Four of these uprights join the lower and upper frames of a small robot; we need forty a year. Datum: the post's axis, at its foot, which stands on a base plate.

A 3 mm side plate lies against it, 5 mm from the axis. Two M3 × 10 screws come through that plate, 5 and 17 mm above the foot. On the next side round, a sill's face also lies 5 mm from the axis. The other two sides are open, except that on two of the four posts a gear motor lies 0.8 mm off the face opposite the sill, from the foot to 10 mm above it. At 32 mm a 10 mm thick cross bar rests on top. An M3 × 16 screw with a 0.5 mm washer comes down through it along the post's axis.

When the robot stands up on its foot, its weight hangs from the upper frame, so the four posts together pull on their screws with up to 8 N. Customers fix their own sensors to the frame with hand tools. Dry rooms.

Customers want somewhere to fix things, so the post is 10 × 10 mm T-slot extrusion in 6063-T6. Its faces lie 5 mm from the axis and meet both the side plate and the sill. Sawing to 32 mm, drilling and tapping is all it needs before black anodising.

The two cross holes are tapped M3 right through. Only the 4.4 mm core between opposite slots holds thread. A 10 mm screw reaches 7 mm past the plate, crosses 2.8 mm of slot and so engages 4.2 mm of that core.

The top end is tapped 8 mm deep along the axis. After the bar and the washer, the 16 mm screw enters by 5.5 mm. Its 10 mm drilling ends 22 mm above the foot, 3.5 mm clear of the upper cross hole. The load of about 2 N a post is small for an M3 thread; the screws and slots set the size, not strength.

CAD program (CadQuery, mm):

```python
"""Corner post."""

import cadquery as cq

M3 = 3
COARSE_PITCH = {M3: 0.5}
BAR, SLOT_W, SLOT_LIP, SLOT_INNER_W, SLOT_LAND, CORE_W, BAR_CORNER = 10, 3.1, 1, 5.8, 0.3, 4.4, 0.5
END_THREAD_L, END_DRILL_L = 8, 10
SILL_Z = 28
DECK_Z = 70
CORNER_SCREW_Z = (SILL_Z + BAR / 2, 45)


def bar_outline():
    """Corner points of the extrusion's section."""
    face, lip = BAR / 2, BAR / 2 - SLOT_LIP
    slope = lip - SLOT_LAND - CORE_W / 2
    half = [(CORE_W / 2, SLOT_INNER_W / 2 - slope), (lip - SLOT_LAND, SLOT_INNER_W / 2), (lip, SLOT_INNER_W / 2), (lip, SLOT_W / 2), (face, SLOT_W / 2), (face, face - BAR_CORNER)]
    side = [(x, -y) for x, y in reversed(half)] + half
    return [p for c, s in ((1, 0), (0, 1), (-1, 0), (0, -1)) for p in [(x * c - y * s, x * s + y * c) for x, y in side]]


length = DECK_Z - BAR - SILL_Z
across_x = [z - SILL_Z for z in CORNER_SCREW_Z]

cross_holes = (
    cq.Workplane("YZ")
    .pushPoints([(0, z) for z in across_x])
    .circle(M3 / 2)
    .extrude(BAR, both=True)
)

result = (
    cq.Workplane("XY")
    .polyline(bar_outline())
    .close()
    .extrude(length)
    .cut(cross_holes)
    .faces(">Z")
    .workplane(origin=(0, 0, 0))
    .hole(M3, END_THREAD_L)
    .faces(">Z")
    .workplane(origin=(0, 0, 0))
    .hole(M3 - COARSE_PITCH[M3], END_DRILL_L)
)
```
